We need the shaft that takes a turret's drive into a tool holder. It turns at up to 6,000 rpm in both directions with 25 Nm peak.

Positions run along the shaft from the holder's mounting face, plus towards the turret:
- Coupling with an 8 mm slot; the shaft ends at 104.
- Two bearings, 17 mm bore, at 6 to 16 and 51 to 61, with a loose sleeve between them. Everything on the shaft is clamped from the gear end.
- Shaft seal for 18 mm, at 67 to 74.
- Spur gear from 6 down to -12, with a 13.00 mm square bore. Its washer seats at -9.5 and is held by an M6 x 12 countersunk screw. Tooth force 1,310 N at -7.5.

Grease at the gear, coolant mist beyond the seal. Yearly need: 300.

Tang and seal track must resist wear while the core stays tough, so I use 16MnCr5: turned, milled, case-hardened, then ground.

The journal is 17.01 mm from the gear end up to a 22 mm shoulder at 61, against which bearings, sleeve and gear are clamped. Between the bearings it drops to 16.8 mm, so the grinder finishes only the seats.

The gear's square is 13.01 mm across flats, a light press fit. Its corners lie on the journal diameter, so the bearings slide over it. It runs 0.8 mm into the first bearing and stops at -9.2, 0.3 mm short of the washer, so the screw clamps the gear and not the shaft end. The shaft turns under the tooth force, so bending at the square's root is greatest at the corners, 8.5 mm from the axis: 1,310 N x 14.3 mm x 8.5 mm over 13⁴/12, just under 70 MPa.

The tang is 7.9 mm thick and 10 long, with 1 mm root radii. At 25 Nm its torsional stress is about 100 MPa, the highest in the shaft.

The model, in build123d:

```python
"""Input shaft."""

from build123d import *

LEAD_IN = 0.3  # chamfer at the mouth of a seat
PRESS = 0.01  # k5 journals
SPINDLE_Y = -70
SHAFT_D, TANG_END, TANG_T, TANG_L, TANG_R = 18, 104, 7.9, 10, 1
LAY_HUB_L = 0.5
PINION_BACK = 32
SQUARE_AF = 13
SQUARE_ROOT_R = 0.5
SQUARE_RUN_OUT = 0.8
END_WASHER_T = 2.5
END_GAP = 0.3
INPUT_BEARING = (35, 10, 5.2, 13)  # 7003, two on this shaft: outside, width, ball, balls
PINION_BEARING = (40, 12, 7.1, 10)  # 7203 B, on the shaft that this one drives; its width helps to place the gear
JOURNAL_D = 17
INPUT_BEARING_Y, SLEEVE_L, SLEEVE_LAND = 6, 35, 3
SLEEVE_Y = INPUT_BEARING_Y + INPUT_BEARING[1]
INPUT_SHOULDER_Y = SLEEVE_Y + SLEEVE_L + INPUT_BEARING[1]
RIB_W = 1.5
PINION_BACK_Y = SPINDLE_Y + PINION_BACK
RIB_Y = PINION_BACK_Y + PINION_BEARING[1]
CARTRIDGE_END_Y = RIB_Y + RIB_W + PINION_BEARING[1]
SPUR_Y = CARTRIDGE_END_Y + LAY_HUB_L


def land(d, start, end, first=0, last=0):
    """A cylinder in an outline, with the chamfers at its start and its end."""
    return [(d, start, first), (d, end, last)]


def chamfered(outline):
    """The points of an outline with its chamfers worked in."""
    points = []
    for i, (d, z, *size) in enumerate(outline):
        corner = Vector(d / 2, z)
        if any(size):
            neighbours = outline[i - 1], outline[(i + 1) % len(outline)]
            points += [corner + (Vector(n[0] / 2, n[1]) - corner).normalized() * size[0] for n in neighbours]
        else:
            points.append(corner)
    return [(p.X, p.Y) for p in points]


def half_section(outside, inside=()):
    """Sketch to revolve about z. Both outlines run the same way; without an inside the piece is solid."""
    inside = inside or [(0, outside[0][1]), (0, outside[-1][1])]
    with BuildSketch(Plane.XZ) as sketch:
        Polygon(*chamfered([*outside, *reversed(inside)]), align=None)
    return sketch.sketch


def groove(d1, d2, start, width):
    """Cuts a ring out of the piece that is being built."""
    revolve(half_section(land(d1, start, start + width), land(d2, start, start + width)), Axis.Z, mode=Mode.SUBTRACT)


def tapped(d, core, thread_depth, drill_depth, mouth):
    """Cuts a tapped hole at each of the current locations."""
    CounterSinkHole(d / 2, mouth / 2, thread_depth, 90)
    Hole(core / 2, drill_depth)


END_TAP = (6, 5, 11, 13.5, 8.4)
BETWEEN_SEATS = (SLEEVE_Y + SLEEVE_LAND, SLEEVE_L - 2 * SLEEVE_LAND)
JOURNAL_RELIEF = (JOURNAL_D + 1, JOURNAL_D - 0.2, *BETWEEN_SEATS)
INPUT_SQUARE = (SPUR_Y + END_WASHER_T + END_GAP, INPUT_BEARING_Y + SQUARE_RUN_OUT)  # end and root
INPUT_OUTSIDE = [*land(JOURNAL_D + PRESS, INPUT_SQUARE[0], INPUT_SHOULDER_Y, LEAD_IN), *land(22, INPUT_SHOULDER_Y, INPUT_SHOULDER_Y + 3, 0.3, 0.3),
                 *land(SHAFT_D, INPUT_SHOULDER_Y + 3, TANG_END, 0, 0.8)]


def flats(plane, across, end, root, radius):
    """Cuts two opposite flats on the end of the shaft that is being built."""
    with BuildSketch(plane) as sketch, Locations((0, end)), GridLocations(across + SHAFT_D, 0, 2, 1):
        RectangleRounded(SHAFT_D, 2 * abs(end - root), radius)
    extrude(sketch.sketch, amount=SHAFT_D, both=True, mode=Mode.SUBTRACT)


def gear_seat(end, root):
    """Cuts the square and the end screw's hole into the shaft that is being built."""
    for plane in (Plane.XZ, Plane.YZ):
        flats(plane, SQUARE_AF + PRESS, end, root, SQUARE_ROOT_R)
    with Locations(Plane((0, 0, end), (1, 0, 0), (0, 0, end - root))):
        tapped(*END_TAP)


with BuildPart() as shaft:
    revolve(half_section(INPUT_OUTSIDE), Axis.Z)
    groove(*JOURNAL_RELIEF)
    gear_seat(*INPUT_SQUARE)
    flats(Plane.XZ, TANG_T, TANG_END, TANG_END - TANG_L, TANG_R)

result = shaft.part
```
